Datum for this one is the hip's centre, with the leg straight; x forward, z up, in mm. The part is a white cover for the front and sides of a robot's thigh, the same for left and right, 300 a year. The knee is at z -93.

It screws to a metal fork whose outer faces stand 23 to each side, with M2 threads in 2 mm sheet at (x, z) = (5, -18) and (6, -42). Screws on the hip and knee axes stand out to 25.

Above the hip is a flat plate, its underside at z 29.6. The thigh pitches and rolls beneath it and must not touch. With the thigh raised, the hip's front bracket comes through the front of the cover: leave 46 clear across, down to z -40. Near the knee the shin's cover passes outside, 29 to each side and about 23 in front. Inside, the knee's servo reaches x 17.8 from z -65 down. A lead runs down one side of the fork, tied at (-6, -22), its middle 25 out.

Expect falls on its side from standing; the robot weighs 3 kg. Indoor use.

Since the thigh both pitches and rolls under a flat plate, the cover's top is part of a ball about the hip's centre. With a radius of 29.1 mm it keeps the same 0.5 mm from the plate as it rolls past.

The shell is printed in white resin, 1.5 mm thick, and open behind. Its sides stand at most 28.5 mm from the middle: outside the screw heads at 25, inside the shin's cover at 29. The front has a 48 mm wide opening from the top down to z -44 for the hip's bracket. Only the part below it joins the two sides in front.

That leaves the upper sides as free flaps. A rib 4 mm wide stiffens each one from the lower screw up into the ball. It starts 25.4 mm out, just clear of the heads.

Four bosses stand on the fork, each with a 2 mm floor, so M2 × 4 screws use the sheet's full 2 mm of thread. Notches and a fine groove at the knee break up the surface.

The part in build123d (millimetres):

```python
"""Thigh cover."""

import math
from build123d import *

Y = Vector(0, 1, 0)
THIGH = SHIN = 93
M2_CLEAR = 2.3
BOSS_D = 7.6
WELL_D = 5.2
HORN = 21
THICK = 2
FORK_OUT = HORN + THICK
YOKE_REACH = 31.6
WALL = 1.5
THIGH_ROWS = [(22, 17, 28.5, 10), (-10, 20, 28.5, 10), (-42, 23, 28.5, 10), (-66, 22.5, 28.3, 10), (-80, 20.8, 27.7, 10), (-92, 20, 27.4, 10)]
THIGH_SIDE = [(-13, 18, 9), (-13, -48, 20), (-19, -65, 8), (-15, -88, 2), (30, -88), (30, -40), (19, -8, 30), (8, 18, 10)]
THIGH_COVER_SCREWS = [(5, -18), (6, -42)]
HIP_DOME, HIP_DOME_FLARE = YOKE_REACH - THICK - 0.5, 13  # the cover's top is a ball about the hip, and rolls under the flat plate
THIGH_NOTCH = (9, -9)
KNEE_SEAM = (9, -70)
CREASE = 0.4
THIGH_OPENING = 24
FRONT_WALL_END = -44
SEAM_W = 0.6


def outline(corners):
    """A face from corners (x, y) or (x, y, radius)."""
    points, turns = [Vector(c[0], c[1]) for c in corners], []
    for k, here in enumerate(points):
        radius = corners[k][2] if len(corners[k]) > 2 else 0
        back, on = (points[k - 1] - here).normalized(), (points[(k + 1) % len(points)] - here).normalized()
        if not radius:
            turns.append([here])
            continue
        half = math.acos(back.dot(on)) / 2
        leg, depth = radius / math.tan(half), radius / math.sin(half) - radius
        turns.append([here + back * leg, here + (back + on).normalized() * depth, here + on * leg])
    edges = []
    for turn, following in zip(turns, turns[1:] + turns[:1]):
        if len(turn) > 1:
            edges.append(Edge.make_three_point_arc(*turn))
        edges.append(Edge.make_line(turn[-1], following[0]))
    face = Face(Wire(edges))
    return face if face.normal_at().Z > 0 else -face


def oblong(x0, x1, y0, y1, radius=0):
    return outline([(x0, y0, radius), (x1, y0, radius), (x1, y1, radius), (x0, y1, radius)])


def block(x0, x1, y0, y1, z0, z1):
    return Solid.make_box(abs(x1 - x0), abs(y1 - y0), abs(z1 - z0), Plane((min(x0, x1), min(y0, y1), min(z0, z1))))


def rod(diameter, start, along, length):
    return Solid.make_cylinder(diameter / 2, length, Plane(start, z_dir=along))


def leg_body(rows, wall=0):
    with BuildPart() as part:
        for z, front, half, radius in rows:
            with BuildSketch(Plane.XY.offset(z)):
                x, y = front - wall, half - wall
                add(outline([(-50 - wall, -y), (x, -y, radius - wall), (x, y, radius - wall), (-50 - wall, y)]))
        loft()
    return part.part


def hip_dome(wall=0):
    """A ball about the hip that runs out into a cone down the thigh."""
    radius, flare, low = HIP_DOME - wall, math.radians(HIP_DOME_FLARE), -THIGH - 10
    shoulder = (radius * math.cos(flare), radius * math.sin(flare))
    with BuildPart() as part:
        with BuildSketch(Plane.XZ.rotated((0, 0, 180))):
            with BuildLine():
                Polyline((0, radius), (0, low), (shoulder[0] + (shoulder[1] - low) * math.tan(flare), low), shoulder)
                RadiusArc((0, radius), shoulder, radius)
            make_face()
        revolve(axis=Axis.Z)
    return part.part


def thigh_body(wall=0):
    with BuildPart() as part:
        add(leg_body(THIGH_ROWS, wall))
        add(hip_dome(wall), mode=Mode.INTERSECT)
    return part.part


def wells(seats, outward, clear=M2_CLEAR, floor=WALL):
    """Counterbored holes for the screws that hold a cover on its seats."""
    return [rod(clear + 0.2, seat, outward, 12).fuse(rod(WELL_D, Vector(seat) + outward * floor, outward, 12)) for seat in seats]


def leg_cover(body, rows, side, screws, notch, opening, open_to, ribs=None):
    """Wraps the front and both sides of a leg link; the front is left open where the hip's bracket comes through."""
    with BuildPart() as part:
        add(body())
        add(body(WALL), mode=Mode.SUBTRACT)
        with BuildSketch(Plane.XZ):
            add(outline(side))
        extrude(amount=40, both=True, mode=Mode.INTERSECT)
        with BuildSketch(Plane.YZ):
            add(oblong(-opening, opening, FRONT_WALL_END, open_to, 3))
        extrude(amount=40, both=True, mode=Mode.SUBTRACT)
        if ribs:
            add(ribs)
        for s in (1, -1):
            seats = [(x, s * FORK_OUT, z) for x, z in screws]
            add([rod(BOSS_D, seat, Y * s, rows[1][2] - FORK_OUT - 0.9) for seat in seats])
            add(wells(seats, Y * s, floor=THICK), mode=Mode.SUBTRACT)
        with BuildSketch(Plane.XZ):
            with Locations(notch):
                SlotOverall(8, 2.2)
        extrude(amount=40, both=True, mode=Mode.SUBTRACT)
    return part.part


with BuildPart() as ribs:  # they stiffen the side walls from the lower boss into the dome, outside the screw heads on the hip's axis
    add([block(-1, 3, s * (FORK_OUT + 2.4), s * 40, FRONT_WALL_END, 12) for s in (1, -1)])
    add(thigh_body(WALL / 2), mode=Mode.INTERSECT)
with BuildPart() as seams:
    with BuildSketch(Plane.XZ):
        x, z = KNEE_SEAM
        add(oblong(x - SEAM_W, x, -THIGH, z))
    extrude(amount=40, both=True)
    add(leg_body(THIGH_ROWS, CREASE), mode=Mode.SUBTRACT)
with BuildPart() as part:
    add(leg_cover(thigh_body, THIGH_ROWS, THIGH_SIDE, THIGH_COVER_SCREWS, THIGH_NOTCH, THIGH_OPENING, 30, ribs.part))
    add(seams.part, mode=Mode.SUBTRACT)

result = part.part
```
